Design the fixed half of the swivel of a wall lamp. 2,000 a year; visible, indoors. Datum: swivel axis, z = 0 at the seam, z out of the wall, x down.

- The turning half is 49 mm across, with a recess 40 mm across and 1.9 mm deep. A 1 mm friction washer, 40.2 mm inside, lies between the halves. This part centres both.
- A steel pivot pin ties the halves together: M6x0.75, 9 mm long, below an 8 mm shoulder that seats at z = -4. It pulls with 1,200 N.
- A 3 x 16 mm dowel at x = -17.5 stands 6 mm proud of the seam and runs in the other half's groove.
- A 4.5 mm wire sleeve comes through from the wall, held by an M8x1 cord grip with a 10 mm thread.
- The back stands on a canopy with a 29 mm central hole. Three M4 screws, evenly spaced on a 19 mm radius with one at x = 19, reach 6 mm into this part.
- It needs an M3 earth point behind.
- Worst moment: 25 N·m across the axis.

Everything here is round about one axis except some holes, so I turn it from C360 brass bar and drill it in a jig. The body is 49 mm across, to match the other half, and 13 mm thick.

A 39.85 mm spigot, 2.5 mm high, passes through the washer and 1.5 mm into the recess. It is the swivel's bearing, with 0.15 mm of play on the diameter.

A cavity 27 mm across lets the sleeve bow round the pin. Its floor at z = -4 seats the pin and is 9 mm thick, the full length of the pin's thread. Cord grip and earth screw sit 9 mm either side of the axis, inside the canopy's hole.

The dowel is pressed into a 2.97 mm hole, 13.5 mm deep from the spigot's face and so 11 mm below the seam, with 2.5 mm of brass towards the cavity. The M4 holes are blind, 9.2 mm deep, so they do not break the friction face. The back edge is rounded by 2.5 mm.

The part in OpenSCAD (millimetres):

```openscad
// Base hub. Seam on z = 0, back on the canopy at -HUB_L.

$fn = 96;

SEAM = 1;  // the friction washer's edge
POCKET_L = 8.5;
SPIGOT_H = 2.5;
SPIGOT_PLAY = 0.15;
PIN_THREAD = 6;
STOP_HOLE_D = 2.97;
STOP_HOLE_L = 11;
LEAD = 0.3;  // chamfer on ends that enter a hole
EDGE = 0.5;  // chamfer on edges that the wires pass
HALF_L = 24.5;
SOCKET_Z = 11.5;
BASE_D = 49;
HUB_L = 13;
HUB_EDGE = 2.5;
BALL_L = 32;
BASE_CAVITY_D = 27;
BASE_SPIGOT_D = 40;
BASE_STOP_R = 17.5;
HUB_SCREW_R = 19;
HUB_HOLE_L = 9.2;
HUB_EARTH_R = 9;
GRIP_THREAD = 8;
GRIP_R = 9;
SEAT_Z = HALF_L - POCKET_L;
STACK = SOCKET_Z + SEAM + SEAT_Z;  // from the pin's shoulder to the face in the turning half that takes its pull
BALL_SEAT_Z = BALL_L - POCKET_L;
HUB_CAVITY_L = STACK - SEAM - BALL_SEAT_Z;

eps = 0.01;

module body() {
    spigot_r = (BASE_SPIGOT_D - SPIGOT_PLAY) / 2;
    cavity_r = BASE_CAVITY_D / 2;

    rotate_extrude()
        polygon(concat(
            [[PIN_THREAD / 2, -HUB_L]],
            [for (a = [-90 : 3.75 : 0])
                [BASE_D / 2 - HUB_EDGE + HUB_EDGE * cos(a),
                 -HUB_L + HUB_EDGE + HUB_EDGE * sin(a)]],
            [
                [BASE_D / 2, 0],
                [spigot_r, 0],
                [spigot_r, SPIGOT_H - LEAD],
                [spigot_r - LEAD, SPIGOT_H],
                [cavity_r + EDGE, SPIGOT_H],
                [cavity_r, SPIGOT_H - EDGE],
                [cavity_r, -HUB_CAVITY_L],
                [PIN_THREAD / 2, -HUB_CAVITY_L]
            ]
        ));
}

module through_hole(x, d) {
    translate([x, 0, -HUB_L - eps])
        cylinder(d = d, h = HUB_L + SPIGOT_H + 2 * eps);
}

module screw_holes() {
    for (a = [0, 120, 240])
        rotate(a)
            translate([HUB_SCREW_R, 0, -HUB_L - eps])
                cylinder(d = 4, h = HUB_HOLE_L + eps);
}

difference() {
    body();
    through_hole(GRIP_R, GRIP_THREAD);
    through_hole(-HUB_EARTH_R, 3);
    translate([-BASE_STOP_R, 0, -STOP_HOLE_L])
        cylinder(d = STOP_HOLE_D, h = STOP_HOLE_L + SPIGOT_H + eps);
    screw_holes();
}
```
